Users of a 3D printer scroll through menus with a rotary encoder beside the screen. It needs a knob.

Heights are measured from the panel's face.

- Encoder shaft 6 mm, ending at 10 mm. From 2 mm up it has a flat that leaves 4.5 mm of thickness.
- The shaft comes through an 8 mm hole, which should be hidden.
- From the shaft's axis it is 13.5 mm to the panel's edge and 22 mm to the display's opening.
- The knob must not rub on the panel, must turn with two fingers, and must come off so that the panel can be removed.
- Daily use by many hands.
- 20 a year.

Two fingers want some diameter, and the panel's edge allows a radius of 13.5 mm. I take 20 mm across and 12 mm high, which covers the 8 mm hole and stays inside the edge.

At this number the knob is turned from 6061 bar and anodised for wear. The bore is 6.1 mm and 9 mm deep. Its floor rests on the shaft's end at 10 mm, so the knob stands 1 mm clear of the panel without any setting.

An M3 set screw enters from the side, 4.5 mm above the knob's foot, and bears on the flat, so it can be loosened to free the panel. The wall there is 6.95 mm thick: a 6 mm screw has ample thread and ends below the surface, away from fingers.

The top edge is chamfered 0.6 mm. A fine line, 0.8 mm wide, is engraved from 6 mm radius out to the rim.

The part in build123d (millimetres):

```python
"""Knob. z = 0 is its foot, which stands 1 mm above the panel's face."""

from functools import cache
from math import radians, tan
from build123d import *

KNOB_D = 20
KNOB_H = 12
KNOB_BORE, KNOB_DEPTH, KNOB_EDGE, KNOB_SCREW = 6.1, 9, 0.6, 4.5  # for a 6 mm D shaft
POINTER_R, POINTER_W = 6, 0.8
ADD = Mode.ADD
CUT = Mode.SUBTRACT
X, Y, Z = Vector(1, 0, 0), Vector(0, 1, 0), Vector(0, 0, 1)
SKETCH_PLANES = {"x": (Plane.YZ, X), "y": (Plane.XZ, Y), "z": (Plane.XY, Z)}


def outline(points):
    """A sketch through points (a, b), or (a, b, corner radius)."""
    with BuildSketch() as sketch:
        Polygon(*[p[:2] for p in points], align=None)
        for a, b, radius in (p for p in points if len(p) == 3):
            fillet(sketch.vertices().sort_by_distance((a, b, 0))[0], radius)
    return sketch.sketch


def prism(sketch, axis, span, mode=ADD):
    """Extrudes a sketch, or an outline's points, over a span of the axis. Along x it is drawn in (y, z), along y in (x, z)."""
    plane, way = SKETCH_PLANES[axis]
    drawn = outline(sketch) if isinstance(sketch, list) else sketch
    extrude(Pos(way * span[0]) * (plane * drawn), amount=span[1] - span[0], dir=way, mode=mode)


def rounds(d, axis, span, points=((0, 0),), mode=ADD):
    with BuildSketch() as circles:
        with Locations(*points):
            Circle(d / 2)
    prism(circles.sketch, axis, span, mode)


def holes(d, axis, span, points=((0, 0),)):
    rounds(d, axis, span, points, CUT)


def turned(points, at=Plane.XY, mode=ADD):
    """Revolves an outline of (radius, z) about the z axis of at."""
    revolve(at * (Plane.XZ * outline(points)), Axis(at.origin, at.z_dir), mode=mode)


def countersink(head_d, point, way, angle=90):
    """A cone for a screw head that lies flush at point, or a lead-in; way points out of the face."""
    turned([(0, 0), (head_d / 2, 0), (0, -head_d / 2 / tan(radians(angle / 2)))], Plane(point, z_dir=way), CUT)


@cache
def make_knob():
    with BuildPart() as knob:
        rounds(KNOB_D, "z", (0, KNOB_H))
        chamfer(knob.edges().sort_by(Axis.Z)[-1], KNOB_EDGE)
        holes(KNOB_BORE, "z", (0, KNOB_DEPTH))
        holes(3, "y", (-KNOB_D / 2, 0), [(0, KNOB_SCREW)])
        prism([(0, KNOB_H - POINTER_W / 2), (POINTER_W / 2, KNOB_H), (-POINTER_W / 2, KNOB_H)], "y", (-KNOB_D / 2, -POINTER_R), CUT)  # the engraved pointer
        countersink(POINTER_W, (0, -POINTER_R, KNOB_H), Z)
    return knob.part


result = make_knob()
```
